The earth wires of eighteen feeders, each with a one-hole M8 lug, come down to the front sill of a switchboard and must be joined there to the steel frame and to the supply's earth. Taking the cabinet's centre line and the sill's rear face as datum, two M8 bolts pass through the sill at X ±19, 22.5 mm under its top flange, and screw into a tinned aluminium earth lug with a base 68 mm wide, which clamps the part against bare steel; the sill's flanges reach 21 mm back, and corner braces begin at X ±340. It carries current only in a fault, when a breaker lets through an estimated 6 million A²s, and 1,000 are wanted a year for dry indoor rooms.

If the bar lay flat on the sill, the feeder lugs would sit between its flanges, where neither nut nor wire has room. I therefore bolt only the middle down and let two wings stand off by 42 mm. They are then 21 mm behind the flanges' edges, and the wires can come straight down to them.

The bar is copper, 5 × 32 mm, laser cut and bent four times by 45 degrees. At 1,000 a year that needs no die. The flat between the inner bends is about as wide as the earth lug's 68 mm base, and has two 9 mm holes for its bolts.

Each wing has nine holes of 8.4 mm, 22 mm apart, so every feeder has its own. With a length of 600 mm the bar ends 40 mm short of the braces.

Beside a bolt hole 115 mm² remain. A fault gives 6,000,000 / 115² = 450 A²s/mm⁴, which warms copper by about 2 K. The joints are tin plated, to match the lug.

The part in build123d (millimetres):

```python
"""Ground bar. Its middle is bolted to bare metal on the sill; its wings stand off, with a hole for each circuit's lug."""

from dataclasses import dataclass
from math import cos, radians, tan
from build123d import *

HEIGHT = 2286
GROUND_BOLT_X = 19
CLEAR_8 = 9
UNIT = 1.375 * 25.4  # mounting unit X
ROWS_TOP = 1712
BARRIER_WALL = 2.5
STRAP_T = 5
GROUND_W, GROUND_L, GROUND_OFFSET, FIELD_HOLE = 32, 600, 42, 8.4
END_Z = 80
LAP_PLAY = 0.2
STEM_T = 3
TERMINAL_X = -93
LATCH_AT = (48, 67)
UNLATCH = 15
PADDLE_T = 3


@dataclass(frozen=True)
class Frame:
    """The sizes in which the two breakers differ."""
    name: str
    amps: int
    rows: int
    units: int  # row height in mounting units
    handle_x: float  # from the board's centre line
    face: tuple  # X from, X to, width of what shows in the window
    escutcheon: tuple  # likewise
    grip: tuple  # thickness, width, radius of the handle's tip
    plug_at: tuple
    button: tuple  # X, Y, diameter
    centre_screw: tuple  # Y and thread of the row plate's middle screws
    width: float
    pitch: float
    shoulder_end: float
    load_end: float
    strap_w: float
    channel_w: float  # round the line terminal and its two vents
    chute_w: float
    load_w: float
    lug: tuple  # length, width, cable bore
    lug_top: float  # so far under the case's joint that 13 of creepage lie between it and the mounting screws
    mount: tuple  # thread, length, seat of the mounting screws
    ropes: int  # in each braid

    @property
    def poles(self):
        return (-self.pitch, 0, self.pitch)

    @property
    def walls(self):
        return (-self.pitch / 2, self.pitch / 2)

    @property
    def fins(self):
        end = (self.units * UNIT - BARRIER_WALL) / 2 - LAP_PLAY
        return (-end, *self.walls, end)

    @property
    def lug_x(self):
        return self.load_end - 5 - self.lug[0] / 2

    @property
    def case_screws(self):
        return [(x, y) for x in (TERMINAL_X, self.shoulder_end + 6) for y in self.walls]

    @property
    def button_travel(self):
        return unlatching(LATCH_AT[0] - self.button[0] - STEM_T / 2)


LARGE = Frame("Large", 250, rows=5, units=4, handle_x=135, face=(-43.5, 89.5, 121), escutcheon=(-42.5, 46, 46), grip=(14, 23, 77),
              plug_at=(65, 17), button=(34, 35, 10), centre_screw=(23, 3.5), width=138, pitch=46, shoulder_end=104, load_end=151,
              strap_w=28, channel_w=30.4, chute_w=35, load_w=22, lug=(28, 28, 19), lug_top=44, mount=(5, 90, END_Z), ropes=6)
SMALL = Frame("Small", 150, rows=4, units=3, handle_x=128, face=(-36.5, 57.5, 88), escutcheon=(-35.5, 36, 26), grip=(7, 12, 71),
              plug_at=(46, 30.5), button=(20, 25, 6), centre_screw=(35, 4.8), width=103, pitch=35, shoulder_end=90, load_end=124,
              strap_w=18, channel_w=26.4, chute_w=24, load_w=14, lug=(22, 20, 13), lug_top=42, mount=(4, 70, 62), ropes=4)
FRAMES = (LARGE, SMALL)
ROW_FRAMES = [f for f in FRAMES for _ in range(f.rows)]
ROWS = [(f, ROWS_TOP - UNIT * (sum(g.units for g in ROW_FRAMES[:k]) + f.units / 2)) for k, f in enumerate(ROW_FRAMES)]


def unlatching(lever):
    """The stroke of an edge that turns the latch by one of its arms, so far from the axis."""
    return lever * tan(radians(UNLATCH)) - PADDLE_T / 2 * (1 / cos(radians(UNLATCH)) - 1)


CUT, BOTH = Mode.SUBTRACT, (-1, 1)


def mirrored(places):
    """Places to both sides of a middle, so that a piece fits either way up."""
    return sorted({round(s * p, 3) for p in places for s in BOTH})


def folded(points, t, plane=Plane.XY, radius=None):
    """The section of a folded sheet. The points run along one face, with the metal to their left; bends have one thickness inside unless given."""
    near, radius = [Vector(*p) for p in points], radius or t
    ways = [(b - a).normalized() for a, b in zip(near, near[1:])]
    lefts = [Vector(-w.Y, w.X) for w in ways]
    far = [p + (m + n) * (t / (1 + m.dot(n))) for p, m, n in zip(near, lefts[:1] + lefts, lefts + lefts[-1:])]
    with BuildSketch(plane) as section:
        Polygon(*near, *reversed(far), align=None)
        for k in range(1, len(ways)):
            inner, outer = (far[k], near[k]) if ways[k - 1].cross(ways[k]).Z > 0 else (near[k], far[k])
            fillet(section.vertices().sort_by_distance(inner)[0], radius)
            fillet(section.vertices().sort_by_distance(outer)[0], radius + t)
    return section.sketch


def circles(plane, spots, d):
    with BuildSketch(plane) as pattern:
        with Locations(*spots):
            Circle(d / 2)
    return pattern.sketch


def across(sketch, length, mode=Mode.ADD, draft=0):
    """Extrudes a sketch evenly to both sides of its plane."""
    extrude(sketch, amount=length / 2, both=True, taper=draft, mode=mode)


def pierce(sketch):
    """Cuts a sketch through all."""
    across(sketch, 2 * HEIGHT, CUT)


pad, half = 2 * GROUND_BOLT_X, GROUND_L / 2
wing = [(pad, 0), (pad + GROUND_OFFSET, GROUND_OFFSET), (half, GROUND_OFFSET)]
with BuildPart() as bar:
    across(folded([(-x, y) for x, y in reversed(wing)] + wing, STRAP_T), GROUND_W)
    pierce(circles(Plane.XZ, [(s * GROUND_BOLT_X, 0) for s in BOTH], CLEAR_8))
    pierce(circles(Plane.XZ, [(x, 0) for x in mirrored(half - 15 - 22 * k for k in range(len(ROWS)))], FIELD_HOLE))

result = bar.part
```
